Steering arm for a model car's servo. It turns the servo's output into the push and pull of the steering link.

Heights are from the top of the servo's housing, on the output axis.

1. Shaft: straight spline of 25 teeth, 5.96 mm over the tips and 5.32 at the roots, from 0 to +4.2. It has an M3 thread in its end, 6.3 mm deep.
2. Screw: M3 x 10 countersunk, head 6 mm.
3. Link: an M3 ball stud, 20 mm from the axis, put in from above. At neutral one tooth of the spline points straight along the housing, toward its longer end, and the arm stands 41° clockwise of that tooth, seen from above.
4. Load: 3.5 N m, or 175 N at the stud, in both directions.
5. The arm must go on and off by hand and may not rub on the housing.
6. Nothing may stand higher than +12 mm, ball stud excepted.
7. 50,000 a year, in a dusty car.

On a mill the countersink and the raised boss would each need cuts of their own, and the grooves of the blind toothed socket, about 0.15 mm wide at the bottom, are too fine for a cutter. At 50,000 a year, pressing iron powder along the shaft's axis and sintering it forms all three together. Only the M3 thread at the tip is tapped afterwards.

The underside starts 0.3 mm above the housing, so the socket is 3.9 mm deep. It is 0.04 mm wider than the spline and has a lead-in, for fitting by hand. The socket's floor rests on the end of the shaft, and the countersunk screw clamps it there with 5.5 mm of thread engaged. Under full load the arm can still shift by the fit's small play. Shifting to and fro would work the screw loose, so its thread is set with locking compound.

The hub is 10.1 mm across, which leaves about 2 mm of steel round the spline. From it a blade 3.4 mm thick tapers to a 6.6 mm boss at the stud. The boss is the highest point, at +10.7 mm.

The part in build123d (millimetres):

```python
"""Arm.

Z = 0 is its underside, 0.3 mm above the top of the housing; Z is the shaft's axis, and the stud lies toward +X.
Z_SPLINE and Z_ARM are heights from the servo's bottom face.
"""

import math
from typing import NamedTuple
from build123d import *

Z_SPLINE = 49.2


class Teeth(NamedTuple):
    module: float
    count: int
    shift: float
    pressure: float = 20
    backlash: float = 0.02

    @property
    def pitch_r(self):
        return self.module * self.count / 2

    @property
    def tip_r(self):
        return self.pitch_r + self.module * (1 + self.shift)

    @property
    def root_r(self):
        return self.pitch_r - self.module * (1.25 - self.shift)


SPLINE, SPLINE_D = Teeth(0.22, 25, 0.84, pressure=30, backlash=0.12), 5.96  # standard 25T servo spline
ARM_ANGLE, ARM_LENGTH, Z_ARM = -41, 20, 45.3
HUB_D, HUB_HIGH, TIP_D, TIP_HIGH, ARM_EDGE, ARM_LAND = 10.1, 8.4, 6.6, 10.4, 0.3, 0.15
BLADE_THICK, ARM_HOLE = 3.4, 3.2
SOCKET_LEAD_D, SOCKET_PLAY = 6.2, 0.02  # the socket slides on and off by hand, and the screw clamps its floor on the end of the shaft
ARM_SCREW, HEAD_LAND = (3, 10, 6), 0.2  # DIN 7991 M3 x 10, head of 6
UP = (Align.CENTER, Align.CENTER, Align.MIN)
DOWN = (Align.CENTER, Align.CENTER, Align.MAX)


def level(z):
    return Plane.XY.offset(z)


def polar(r, degrees):
    return (r * math.cos(math.radians(degrees)), r * math.sin(math.radians(degrees)))


def flank_angle(teeth, r, play=0):
    """Half of a tooth's angle at radius r; below the base circle the flank is radial."""
    a = math.radians(teeth.pressure)
    at_r = math.acos(min(1, teeth.pitch_r * math.cos(a) / r))
    thick = teeth.module * (math.pi / 2 + 2 * teeth.shift * math.tan(a)) - teeth.backlash + 2 * play
    return math.degrees(thick / (2 * teeth.pitch_r) + math.tan(a) - a - math.tan(at_r) + at_r)


def serration(play=0):
    """Sketch of the 25T spline: straight flanks between narrow lands, with one tooth on +X; play adds to its radii."""
    root, tip = SPLINE.root_r, SPLINE_D / 2
    tooth = [(r + play, way * flank_angle(SPLINE, r)) for r, way in ((root, -1), (tip, -1), (tip, 1), (root, 1))]
    with BuildSketch(mode=Mode.PRIVATE) as outline:
        Polygon(*[polar(r, k * 360 / SPLINE.count + part) for k in range(SPLINE.count) for r, part in tooth], align=None)
    return outline.sketch


def arm_outline(inset=0):
    """Two circles and their common tangents."""
    hub, tip = HUB_D / 2 - inset, TIP_D / 2 - inset
    turn = math.degrees(math.acos((hub - tip) / ARM_LENGTH))
    (ax, ay), (bx, by) = polar(hub, turn), polar(tip, turn)
    with BuildSketch(mode=Mode.PRIVATE) as outline:
        with BuildLine():
            ThreePointArc((ax, ay), (-hub, 0), (ax, -ay))
            Line((ax, -ay), (ARM_LENGTH + bx, -by))
            ThreePointArc((ARM_LENGTH + bx, -by), (ARM_LENGTH + tip, 0), (ARM_LENGTH + bx, by))
            Line((ARM_LENGTH + bx, by), (ax, ay))
        make_face()
    return outline.sketch


def arm_socket():
    """The straight 25T socket, with a lead-in."""
    with BuildPart(mode=Mode.PRIVATE) as hole:
        extrude(Rot(0, 0, -ARM_ANGLE) * serration(SOCKET_PLAY), Z_SPLINE - Z_ARM)
        Cone(SOCKET_LEAD_D / 2, SOCKET_LEAD_D / 2 - 0.5, 0.5, align=UP)
    return hole.part


under, land = HUB_HIGH - BLADE_THICK, HUB_HIGH - ARM_EDGE
lean = math.degrees(math.asin((HUB_D - TIP_D) / 2 / ARM_LENGTH))
with BuildPart() as arm:
    # Blade; its top edge has a pressed chamfer on a narrow land
    extrude(level(under) * arm_outline(), land - under)
    extrude(level(land) * arm_outline(ARM_LAND), ARM_EDGE, taper=45)
    # The edges are bevelled from the hub to the tip
    for way in (-1, 1):
        with BuildSketch(Plane((0, way * (HUB_D / 2 + 1.8), HUB_HIGH + 5.6), x_dir=polar(1, -way * lean) + (0,), z_dir=(0, 0, 1))) as scoop:
            with Locations((16, 0)):
                SlotOverall(28, 13.4)
            split(bisect_by=Plane.XZ)
        revolve(axis=Axis((0, way * (HUB_D / 2 + 1.8), HUB_HIGH + 5.6), polar(1, -way * lean) + (0,)), mode=Mode.SUBTRACT)
    # Hub and tip boss
    Cylinder(HUB_D / 2, under, align=UP)
    with Locations((ARM_LENGTH, 0, under)):
        Cylinder(TIP_D / 2, TIP_HIGH - ARM_EDGE - under, align=UP)
    with Locations((ARM_LENGTH, 0, TIP_HIGH)):
        Cone(TIP_D / 2 - ARM_LAND, TIP_D / 2 - ARM_LAND - ARM_EDGE, ARM_EDGE, align=DOWN)
        CounterSinkHole(ARM_SCREW[0] / 2, 1.8, TIP_HIGH, 90)  # M3, for a ball stud
    add(arm_socket(), mode=Mode.SUBTRACT)
    with Locations((0, 0, HUB_HIGH)):
        CounterSinkHole(ARM_HOLE / 2 + 0.2, ARM_SCREW[2] / 2 + HEAD_LAND, 1.8, 90)
        Hole(ARM_HOLE / 2)

result = arm.part
```
